This is the middle body of a servo motor: it grips the stator, joins two end shields and carries off most of 228 W, at about 95 °C in 40 °C air. Measured back from its front face, the steel stator stack runs from 8 to 88 mm and is 120.2 mm across; it passes on 9 Nm. The shields' faces are 113 mm apart, with spigots of 121 mm (4 long) in front and 118 mm (3 long) behind. Four M5 tie bolts run through on the diagonals, 70.5 mm from the axis, each pulling up to 5.9 kN. A 98 x 64 mm terminal box sits on top, centred at 58 mm, with M4 screws 62 mm apart along and 43 across, and an earth screw at 39 mm, 20.5 to the right seen from the front. A 32 x 11 mm lead sleeve enters at 95.5 mm. Stay within 160 mm square. We need 2,000 a year.

Heat and a constant section point to an extrusion in 6063-T6. Casting draft of 1° over 113 mm would thicken each fin by 4 mm, and the gaps between them are only 6 to 7 mm wide at the root. There are ten fins on each of three sides and two beside the flat platform on top, which is 68 mm above the axis.

The bore is turned to 120 mm, so the stack is shrunk in with 0.2 mm of interference. At 95 °C half of that remains, which still holds far more than 9 Nm. The wall behind the stack is 5 mm. A shoulder at 88 mm stops the stack. Shrinking swells the wall, so both registers are finished afterwards, true to the stator.

Solid lands in the corners carry 6 mm tie-bolt holes, extruded with the profile. The M4 threads in the platform are blind and end over 2 mm short of the bore, so they open no leak.

The part in CadQuery (millimetres):

```python
"""Housing.

z = 0 is its front face, and it runs from there toward -z; +y is up.
Values named _X count forward from the face of the motor's square flange, which lies 52 mm in front of the housing.
"""

import math
import cadquery as cq

PITCH = {2.5: 0.45, 3: 0.5, 4: 0.7, 5: 0.8, 6: 1, 16: 1.5, 20: 1.5, 23: 1}
TAP_DRILL = {2.5: 2.05, 3: 2.5, 4: 3.3, 5: 4.2, 6: 5, 16: 14.5, 20: 18.5}
DRILL_POINT = 140
LEAD_IN = 0.5
DIAGONALS = (45, 135, 225, 315)
FLANGE_W = 142
AXIS_H = FLANGE_W / 2
FRONT_SEAT_X = -52  # the shield meets the housing here
HOUSING_L, ROOT_D = 113, 130
FIN_COUNT, FIN_SPREAD = 10, 78  # fins a side, and the angle from the first to the last
FIN_TIP, FIN_FLANK, FIN_CIRCLE, FIN_FILLET = 2.3, 2.5, 176, 1.2
LAND_R = 81
PLATFORM_H = 68
TIE_R = 70.5
TIE_HOLE = 6
FRONT_REGISTER_D, FRONT_REGISTER_L, REAR_REGISTER_D, REAR_REGISTER_L = 121, 5, 118, 4  # finished with the stator in, true to its bore
REAR_BORE_D = 117.4  # round the rear winding head
LEAD_WAY_X, LEAD_WAY_L, LEAD_WAY_W, LEAD_WAY_R = -147.5, 11, 32, 4.5  # opening for the winding leads
PLATFORM_THREAD = 7.2
SHEET_T, SHEETS = 0.5, 160
STACK_L, STACK_X = SHEETS * SHEET_T, -60
STATOR_D = 120
BOX_X = -110
BOX_SCREWS = (62, 43)
EARTH_AT = (19, 20.5)  # forward and across from the box's middle; the earth screw passes a foot of the box into the housing


def slope(degrees):
    return math.tan(math.radians(degrees))


def corners(length, width):
    return [(sx * length / 2, sy * width / 2) for sx in (-1, 1) for sy in (-1, 1)]


def round_piece(*points):
    """A round piece about the z axis, from half its section through corners (r, z)."""
    return cq.Workplane("XZ").polyline(points).close().revolve(360, (0, 0, 0), (0, 1, 0))


def drilled_depth(d, thread):
    return thread + 2 * PITCH[d]


def tapped_hole(d, thread):
    """A blind tapped hole from z = 0 down, with the drill's run-out and point."""
    core, floor = TAP_DRILL[d] / 2, -drilled_depth(d, thread)
    return round_piece((0, 0), (d / 2, 0), (d / 2, -thread), (core, -thread), (core, floor), (0, floor - core / slope(DRILL_POINT / 2)))


FIN_ANGLES = [FIN_SPREAD * (k / (FIN_COUNT - 1) - 0.5) for k in range(FIN_COUNT)]


def fin_reach(angle):
    """The fins end on the flange's square, and on a circle in its corners."""
    return min(FLANGE_W / 2 / math.cos(math.radians(angle)), FIN_CIRCLE / 2)


def fin(reach, tip=FIN_TIP):
    """A radial fin along +x with a round tip; its root lies inside the wall."""
    root, neck = STATOR_D / 2, reach - tip / 2
    half = tip / 2 + (neck - root) * slope(FIN_FLANK)
    return (
        cq.Workplane("XY")
        .moveTo(neck, tip / 2)
        .lineTo(root, half)
        .lineTo(root, -half)
        .lineTo(neck, -tip / 2)
        .threePointArc((reach, 0), (neck, tip / 2))
        .close()
        .extrude(-HOUSING_L)
    )


def land(reach):
    """The corner land along +x: it fills the gap between the outermost fins of two sides."""
    spread = slope(DIAGONALS[0] - FIN_SPREAD / 2)
    root = STATOR_D / 2
    return (
        cq.Workplane("XY")
        .polyline([(root, -root * spread), (reach, -reach * spread), (reach, reach * spread), (root, root * spread)])
        .close()
        .extrude(-HOUSING_L)
    )


def at_fin_root(edge):
    c = edge.Center()
    return abs(math.hypot(c.x, c.y) - ROOT_D / 2) < 0.01 and abs(c.y) > 0.1


def extruded_housing():
    """The extruded section, still without its bore; +y is up."""
    edge = FIN_ANGLES[-2]  # on top, the platform replaces the fins from this one to its twin
    body = cq.Workplane("XY").circle(ROOT_D / 2).extrude(-HOUSING_L)
    for side in (0, 90, 180, 270):
        for angle in FIN_ANGLES:
            if side != 90 or abs(angle) > edge + 1:
                body = body.union(fin(fin_reach(angle)).rotate((0, 0, 0), (0, 0, 1), side + angle))
    for angle in DIAGONALS:
        body = body.union(land(LAND_R).rotate((0, 0, 0), (0, 0, 1), angle))
    top, foot = PLATFORM_H * slope(edge) + FIN_TIP, AXIS_H / 2 * slope(edge) + FIN_TIP
    body = body.union(
        cq.Workplane("XY")
        .polyline([(-foot, AXIS_H / 2), (foot, AXIS_H / 2), (top, PLATFORM_H), (-top, PLATFORM_H)])
        .close()
        .extrude(-HOUSING_L)
        .edges("|Z and >Y")
        .fillet(1)
    )
    body = body.edges("|Z").filter(at_fin_root).fillet(FIN_FILLET)
    ties = cq.Workplane("XY").polarArray(TIE_R, DIAGONALS[0], 360, 4).circle(TIE_HOLE / 2).extrude(-HOUSING_L)
    return body.cut(ties)


STATOR_STOP_Z = STACK_X - STACK_L - FRONT_SEAT_X
FRONT_RECESS = [(FRONT_REGISTER_D / 2 + LEAD_IN, 0), (FRONT_REGISTER_D / 2, -LEAD_IN), (FRONT_REGISTER_D / 2, -FRONT_REGISTER_L), (STATOR_D / 2, -FRONT_REGISTER_L - 1)]
STATOR_SEAT = [(STATOR_D / 2, STATOR_STOP_Z), (REAR_BORE_D / 2, STATOR_STOP_Z)]
REAR_RECESS = [(REAR_REGISTER_D / 2 + LEAD_IN, -HOUSING_L), (REAR_REGISTER_D / 2, LEAD_IN - HOUSING_L), (REAR_REGISTER_D / 2, REAR_REGISTER_L - HOUSING_L),
               (REAR_BORE_D / 2, REAR_REGISTER_L + 0.6 - HOUSING_L)]
BOX_FEET = [*corners(*BOX_SCREWS), EARTH_AT]
PLATFORM_HOLES = [(y, BOX_X + x - FRONT_SEAT_X) for x, y in BOX_FEET]  # across and along the housing

platform = cq.Plane(origin=(0, PLATFORM_H, 0), xDir=(1, 0, 0), normal=(0, 1, 0))
bore = round_piece((0, 0), *FRONT_RECESS, *STATOR_SEAT, *reversed(REAR_RECESS), (0, -HOUSING_L))
lead_way = (
    cq.Workplane(platform)
    .center(0, FRONT_SEAT_X - LEAD_WAY_X)
    .rect(LEAD_WAY_W, LEAD_WAY_L)
    .extrude(-PLATFORM_H / 2)
    .edges("|Y")
    .fillet(LEAD_WAY_R)
)
screw_hole = tapped_hole(4, PLATFORM_THREAD).val()
screw_holes = (
    cq.Workplane(platform)
    .pushPoints([(x, -z) for x, z in PLATFORM_HOLES])
    .eachpoint(lambda loc: screw_hole.moved(loc), useLocalCoordinates=True)
)

result = extruded_housing().cut(bore).cut(lead_way).cut(screw_holes)
```
